Oil returning from a lathe's valves must not run straight into the pump's suction strainer, so the hydraulic tank needs a wall across it that still lets both sides drain through one hole. The tank is a trough of 3 mm mild steel, 650 mm long and 334 mm wide inside, with 3 mm radii along the floor's edges; it holds 40 litres, and the pump draws 20 L/min. Measured from the left end wall's inner face and from the floor, the return pipe (13 mm across) stands at 131 mm and ends 64 mm up; the strainer (64 mm across) stands at 270 mm, its gauze 48 to 132 mm up; the rear wall has a 27 mm drain hole at 100 mm, 27 mm up, and a 150 mm clean-out opening at 300 mm, 117 mm up; 400 tanks are built a year.

Forty litres stand 40,000,000 / (650 x 334) = 184 mm deep. A wall 140 mm high ends 8 mm above the strainer's gauze and leaves 44 mm of oil over its top, so most returning oil has to rise and cross it first. At 20 L/min the oil crosses at 333,000 / (334 x 44) = 23 mm/s, which hardly loads the wall.

It is a flat blank, laser cut from 3 mm S235 like the tank, and is welded in across the full 334 mm. At 200 mm from the left end it stands between return pipe and strainer, and 22 mm clear of the clean-out opening.

The drain is on the return side. Both lower corners are therefore cut off by 25 mm, so that the suction side drains too; the cuts also clear the tank's bend radii. Together they open about 625 mm², against 14,700 mm² over the top, so little oil takes the short cut.

The model, in CadQuery:

```python
"""Oil tank baffle, in the machine's coordinates: the left end wall's inner face is at x = 1150, the floor's upper face at z = 333."""

import cadquery as cq

TANK_WALL = 3
OIL_TANK = (1150, 1800, 1250, 1590, 330, 570)
BAFFLE_X = 1350

front, rear, low = OIL_TANK[2] + TANK_WALL, OIL_TANK[3] - TANK_WALL, OIL_TANK[4] + TANK_WALL

result = (
    cq.Workplane("YZ", origin=(BAFFLE_X, 0, 0))
    .polyline([(front, low + 25), (front + 25, low), (rear - 25, low), (rear, low + 25), (rear, low + 140), (front, low + 140)])
    .close()
    .extrude(TANK_WALL)
)
```
